- Job: the foot of a welded pedestal that ties a robot arm to a concrete floor.
- Datum: centre of the plate.
- Above it stands a 200 mm square steel tube, 10 mm wall, its corners rounded to 20 mm outside, welded on all round. The tube's upper end is closed by another welded plate.
- Two upright ribs, 12 mm thick, run outward from the middle of two opposite tube sides, from 100 to 140 mm off centre. They are welded on too.
- Floor anchors: M16 studs on a 320 mm square, with 30 mm washers. Some floors have reinforcement under a corner, so other positions should be on offer.
- Load: 265 kg of machine, and an overturning moment of 7,000 N m from any direction.
- Floor space: 420 mm square.
- Indoors, with dust and oil mist. 300 a year.

The overturning moment settles the thickness. With all four anchors in the corner holes, and tilting over a corner, one anchor pulls at most 7,000 / 0.453 = 15.5 kN. It acts 93 mm outside the tube's corner, where the plate is 257 mm wide. At 20 mm thick the bending stress is 15,500 × 93 / (257 × 20² / 6) = 84 MPa, modest for S235, which also welds readily to the tube and ribs.

The plate is 370 mm square, which leaves 25 mm from each anchor's centre to the edge. It is plasma cut, and the anchor holes are drilled to 18 mm. Four more holes at the middles of the sides, 160 mm off centre, give the installer a choice; a washer there still clears the rib's end by 5 mm. A fillet weld across that end would fill the gap and lift the washer, so the rib is welded to the plate along its two sides only. Four anchors in these middle holes stand only 320 mm apart across the plate, so one pulls up to 7,000 / 0.32 = 21.9 kN, and the anchors must be chosen for that. The plate bears it: the pull acts 60 mm outside the tube's side, and even if only 120 mm of the width carries it, the stress is 21,900 × 60 / (120 × 20² / 6) = 164 MPa, against a yield strength of 225 MPa at this thickness. The 40 mm hole in the middle vents the tube, which would otherwise be shut at both ends during welding and coating.

The model, in CadQuery:

```python
"""Floor plate."""

import cadquery as cq

FLOOR_PLATE, FLOOR_THICK, ANCHOR_SQUARE = 370, 20, 320
ANCHOR_HOLE = 18
VENT = 40

result = (
    cq.Workplane("XY")
    .box(FLOOR_PLATE, FLOOR_PLATE, FLOOR_THICK, centered=(True, True, False))
    .edges("|Z")
    .fillet(5)
    .faces(">Z")
    .workplane(origin=(0, 0, FLOOR_THICK))
    .hole(VENT)
    .faces(">Z")
    .workplane(origin=(0, 0, FLOOR_THICK))
    .rect(ANCHOR_SQUARE, ANCHOR_SQUARE, forConstruction=True)
    .vertices()
    .hole(ANCHOR_HOLE)
    .faces(">Z")
    .workplane(origin=(0, 0, FLOOR_THICK))
    .polarArray(ANCHOR_SQUARE / 2, 0, 360, 4)
    .hole(ANCHOR_HOLE)
)
```
